A robot joint is locked without power by a pin that drops beside its motor shaft. This part turns with the shaft and catches the pin.

- It runs on a hub of Ø41.8, gripped between two friction linings of Ø42.2 to Ø51, which are glued to it. They slip at up to 3.75 N m, to protect the gear.
- The pin is 6 mm thick, 34 mm from the axis, and drops 3.5 mm parallel to it. Drawn in, it stops 0.8 mm above this part.
- Motor leads pass outside; stay within Ø84.
- The pin normally falls under 300 rpm. After a fault it may fall at over 4,000 rpm, and pin and seat must survive that.
- The joint's gear is 120 to 1, and the arm should sink little before it holds.
- 3,000 a year.

What hits the pin is this ring's own inertia, since the linings let the shaft slip on. So the ring should be thin and light, yet hard at its edges. I laser it from hardened spring steel strip, 1.52 mm thick.

Six teeth, 7 mm wide, reach from radius 26.5 to 36 and so pass the pin's centre by 2 mm. Between them the pin has about 38° of free travel, which is 0.32° at the joint. More teeth would cut this, but would leave the pin less time to drop into a gap.

When the linings slip, the pin pushes with 3.75 N m / 34 mm = 110 N. In the tooth's root that is 110 × 7.5 / 12.4 = 66 MPa, which is low. In a fall at full speed a tooth is meant to yield before pin or seat; this is still to be tested.

The corners have 1 mm radii. The Ø42 bore turns freely on the hub.

The model, in build123d:

```python
"""Arm toothed ring."""

from types import SimpleNamespace as Sizes
from build123d import *

ARM_CORE = Sizes(
    name="Arm", bearing=(25, 37, 7), code="6805", race=14.4, seal=(25, 32, 4), tail=(15, 21, 4), tail_code="6702", spring=(30, 36.5, 1.5), newtons=60, spring_kind="wave spring washer",
    keeper=Sizes(bore=17, r=27, thick=2.66, screws=(22, 3, 8), lip=1.2, clip=(23.9, 1.2)),
    nose=11, bore=8, clip=(21, 1.2), key=(3, 10, 1.8), drive_pin=(3, 12), tube=7.5, tube_bore=6, tube_flange=(16, 2), tube_sink=5.5, tube_screws=(12, 3, 8),
    floor=5.5, disc=(25.5, 3.5), pilot=21, boss=13.8, clutch=(3, 1.21, 0.8), tongue=(18, 5.5), star=(26.5, 36, 1.52), tooth=7, preload=1.9, preload_screws=(17.5, 3, 8),
    pin=(34, 6, 3.5), solenoid=(19, 14, 10), nut=(12, 2), lift=15, dowel=(5, 24), magnet=(13, 20), encoder=(70, 40), encoder_holes=[(29, 14), (29, -14), (-29, -14)])
WRIST_CORE = Sizes(
    name="Wrist", bearing=(15, 24, 5), code="6802", race=8.95, seal=(15, 21, 3), tail=(10, 15, 4), tail_code="6700", spring=(19, 23.5, 1), newtons=100, keeper=None,
    spring_kind="nested wave spring, three turns of wire 0.24 thick, three waves,",
    nose=7, bore=5.5, clip=(13.4, 1), key=(2, 6, 0.8), drive_pin=(2, 8), tube=5, tube_bore=3.75, tube_flange=(10, 1.5), tube_sink=4, tube_screws=(7.6, 2, 5),
    floor=4.5, disc=(18, 2.5), pilot=14.2, boss=9.5, clutch=(2, 0.91, 0.5), tongue=(12, 4), star=(19, 26, 0.91), tooth=5, preload=1.52, preload_screws=(12, 2, 6),
    pin=(24, 5, 3), solenoid=(13, 14, 8), nut=(10, 2), lift=12, dowel=(3, 20), magnet=(9, 15), encoder=(54, 30), encoder_holes=[(22, 10), (22, -10), (-22, -10)])
SUPPORT = 3.04
BOARD = 1.6
BOARD_LIFT = 15
SPACER = 3
READ_GAP = 1.5
BRAKE_TEETH = 6
ARM_CORE.encoder_socket, WRIST_CORE.encoder_socket = (-27, 14, 90), (-20.5, 10, 90)
for core in (ARM_CORE, WRIST_CORE):
    core.z_hub = core.floor + 0.5
    core.z_spring = core.z_hub + core.disc[1]
    core.z_drive_pin = core.z_spring + core.drive_pin[0] / 2 + 1
    core.z_star = core.z_spring + sum(core.clutch)
    core.z_land = core.z_star + core.star[2] + core.clutch[2]
    core.z_support = core.floor + core.lift
    core.z_encoder = core.z_support + SUPPORT + SPACER
    core.z_magnet = core.z_encoder + BOARD + READ_GAP
    core.z_board = core.z_support + SUPPORT + BOARD_LIFT
    core.z_bush = core.z_board + BOARD / 2
k = ARM_CORE

root, tip, thick = k.star
with BuildPart() as ring:
    with BuildSketch() as plan:
        Circle(root)
        with PolarLocations(root, BRAKE_TEETH):
            Rectangle(2 * (tip - root), k.tooth)
        fillet(plan.vertices(), 1)
        Circle(k.pilot, mode=Mode.SUBTRACT)
    extrude(amount=thick)

result = ring.part
```
